In a mower's deck lift, a tie rod turns each rear crank. This arm is the crank's input side. All sizes are from the crank's pivot.

- Pivot: a 12 mm pin. The arm is joined to the end face of a hub, 25 mm outside diameter, that turns on the same pin.
- The tie rod's 8 mm pin lies 55 mm from the pivot. The rod ends in a fork with a slot 8.3 mm wide, open to 32 mm from its pin.
- The crank swings 50 degrees in all.
- The tie rod pushes or pulls with up to 1 kN, jolts included.
- The pivot hole must line up with that of a second arm at the hub's other end, and the tie rod's hole must be parallel to it.
- Grass, water and dust.
- 1,200 a year.

The fork decides the thickness. Plate of 7.94 mm leaves 0.36 mm of play in the 8.3 mm slot, enough for a coat of paint and a slight misalignment. In S235 it welds readily to the hub.

The outline is two circles joined by tangents, laser-cut. Round the pivot the radius is 16 mm, which leaves a 3.5 mm ledge outside the hub for the weld. Round the rod's pin it is 10 mm, well inside the fork's 32 mm, so the arm turns freely there.

1 kN at 55 mm is 55 N m. Across the pivot hole the section is 32 mm deep less 12, which gives about 43 MPa. The eye sees about 10 MPa.

The holes finish at 12 and 8 mm. They are reamed in line after welding, because heat would shift them, and are masked when the crank is powder coated.

The model, in build123d:

```python
"""Tie arm."""

from math import acos, atan2, cos, degrees, hypot, radians, sin
from build123d import *

LEVER_T = 7.94
LEVER_LEAN = 13
PUSH_R = 55
PUSH_LEAN = 4
TIE_ARM_R = (16, 10)
PIN_BORE = 12
EYE_D = 8


def polar(radius, angle):
    return radius * cos(radians(angle)), radius * sin(radians(angle))


def side_view(x=0.0):
    """Sketches in (y, z); extrudes toward +x."""
    return Plane.YZ.offset(x)


def holes(plane, d, points):
    with BuildSketch(plane) as sketch:
        with Locations(*points):
            Circle(d / 2)
    return sketch.sketch


def link(plane, a, ra, b, rb):
    """Two circles and their common tangents."""
    way, spread = degrees(atan2(b[1] - a[1], b[0] - a[0])), degrees(acos((ra - rb) / hypot(b[0] - a[0], b[1] - a[1])))
    on_a, on_b = lambda angle: Vector(a) + polar(ra, way + angle), lambda angle: Vector(b) + polar(rb, way + angle)
    with BuildSketch(plane) as sketch:
        with BuildLine():
            ThreePointArc(on_a(spread), on_a(180), on_a(-spread))
            Line(on_a(-spread), on_b(-spread))
            ThreePointArc(on_b(-spread), on_b(0), on_b(spread))
            Line(on_b(spread), on_a(spread))
        make_face()
    return sketch.sketch


PUSH_EYE = polar(PUSH_R, 90 + PUSH_LEAN - LEVER_LEAN)

with BuildPart() as arm:
    extrude(link(side_view(), (0, 0), TIE_ARM_R[0], PUSH_EYE, TIE_ARM_R[1]), LEVER_T / 2, both=True)
    for d, at in ((PIN_BORE, (0, 0)), (EYE_D, PUSH_EYE)):
        extrude(holes(side_view(), d, [at]), LEVER_T, both=True, mode=Mode.SUBTRACT)

result = arm.part
```
